An airspeed probe, a straight steel tube 4 mm across, sticks out 61 mm ahead of a drone's wing stub, and something inside must hold it true to the direction of flight. The tube's axis lies in the chord plane and runs 40 mm back from the leading edge, where a hose nipple closes its end. Under the axis the lower skin's inner face lies 9 mm down at 16 mm behind the edge and 12 mm down at 32 mm; it also slopes sideways, as the edge is swept. The upper skin is fitted later and must not be needed for support. A careless hand may press 5 N sideways on the tip. One per aircraft makes 150 a year.

Direction matters more than strength here, so the bore is long for its width: 16 mm on a 4 mm tube, with 0.1 mm of play for glue. A 5 N push at the tip acts about 85 mm from the middle of the bore and gives 0.43 N m, which the bore takes along its length.

The block is 12 mm wide and stands on the lower skin alone. Its foot copies the skin's inner face with 0.1 mm for glue, so the skin itself sets the probe's height and its tilt. It does not set the heading: the skin curves so gently that the block can slide on it and turn by 5° while the glue gap changes by less than 0.05 mm. A jig must therefore hold the tube parallel to the stub's flat outer end, which lies 42 mm outboard of the axis, until the glue has set. The top is flat, 5 mm above the axis, and stays clear of the upper skin.

The foot curves in two directions, which makes it slow to mill. PA12 powder printing gives the curve and the bore in one step, but so small a bore tends to come out 0.1 to 0.2 mm tight, which would use up the play for glue, so a 4.1 mm drill is run through it before the tube goes in. The block ends 8 mm short of the tube's end.

The part in FreeCAD (millimetres):

```python
"""Probe bush, in the aircraft's coordinates: x from the middle toward the left wing, y aft from the nose, z up from the chord plane.

The tube's axis runs along y at x = 144, z = 0; the leading edge lies there at y = 310.
The skins are formed over tools, so that a tool's face is a skin's inner face.
"""

import FreeCAD as App
import Part
from FreeCAD import Vector

STUB = [
    (20, 150, 679, 50, 28), (48, 160, 679, 48, 26), (65, 188, 679, 45, 24), (80, 229, 679, 40, 22), (96, 266, 679, 35, 19),
    (120, 295, 679, 30, 17), (150, 313, 679, 27, 16.5), (186, 325, 679, 26, 16.5)]
EDGE = 0.5  # half the room between the skins at the trailing edge
BOND = 0.1  # glue gap under the foot
PROBE_X = 144
PROBE_D = 4
BUSH_Y = 326
BUSH = 16


def between(rows, at):
    """The row at a station, on curves through the given rows that never overshoot them."""
    rates = [[(v - u) / (b[0] - a[0]) for u, v in zip(a, b)] for a, b in zip(rows, rows[1:])]
    slopes = [rates[0], *([2 * p * q / (p + q) if p * q > 0 else 0 for p, q in zip(a, b)] for a, b in zip(rates, rates[1:])), rates[-1]]
    k = max(i for i, row in enumerate(rows[:-1]) if row[0] <= at)
    h = rows[k + 1][0] - rows[k][0]
    t = (at - rows[k][0]) / h
    return [(1 + 2 * t) * (1 - t) ** 2 * a + t * (1 - t) ** 2 * h * p + t * t * (3 - 2 * t) * b + t * t * (t - 1) * h * q
            for a, b, p, q in zip(rows[k], rows[k + 1], slopes[k], slopes[k + 1])]


def steps(start, end, count):
    return [start + (end - start) * k / count for k in range(count + 1)]


def block(x, y, z):
    """A box between two values on each axis."""
    return Part.makeBox(x[1] - x[0], y[1] - y[0], z[1] - z[0], Vector(x[0], y[0], z[0]))


def wing_point(rows, side, x, t):
    """A point of the wing section at t squared of the chord: NACA four-digit thickness, with the tail reflexed."""
    _, nose, tail, up, low = between(rows, x)
    s = t * t
    thickness = 2.969 * t - 1.26 * s - 3.516 * s ** 2 + 2.843 * s ** 3 - 1.036 * s ** 4
    high = up * (1.04 - 0.53 * s * s) if side > 0 else low * (0.97 + 0.2 * s)
    return Vector(x, nose + s * (tail - nose), side * (thickness * high + EDGE * s ** 3))


def lifted(point, station, t, lift, across, outward):
    """The point moved off its surface by lift, staying in its section's plane."""
    normal = (point(station + 0.1, t) - point(station - 0.1, t)).cross(point(station, t + 0.001) - point(station, t - 0.001))
    normal.normalize()
    flat = normal - across * normal.dot(across)
    return point(station, t) + flat * (outward * lift / flat.Length ** 2)


def spline(points):
    curve = Part.BSplineCurve()
    curve.interpolate(Points=points, Parameters=[float(k) for k in range(len(points))])
    return curve.toShape()


def wing_curve(rows, x, lift, side):
    """One side of a wing section, from the leading edge."""
    def point(station, t):
        return wing_point(rows, side, station, t)

    points = [lifted(point, x, t, lift, Vector(1, 0, 0), side) for t in steps(0, 1, 16)]
    return [Vector(x, points[0].y, 0), *points[1:]]


def wing_section(rows, x, lift):
    """A section from its upper and lower curve."""
    upper, lower = [wing_curve(rows, x, lift, side) for side in (1, -1)]
    return Part.Wire([spline(upper), Part.makeLine(upper[-1], lower[-1]), spline(lower)])


def wing_body(rows, start, end, lift, count=6):
    """The wing or its stub between two stations, lift outside the tool's face."""
    return Part.makeLoft([wing_section(rows, x, lift) for x in steps(start, end, count)], True, False)


AFT = Vector(0, 1, 0)

bush = block((PROBE_X - 6, PROBE_X + 6), (BUSH_Y, BUSH_Y + BUSH), (-20, 5))
bush = bush.common(wing_body(STUB, PROBE_X - 10, PROBE_X + 10, -BOND))
bush = bush.cut(Part.makeCylinder(PROBE_D / 2 + 0.05, BUSH, Vector(PROBE_X, BUSH_Y, 0), AFT))

result = bush
Part.show(result)
```
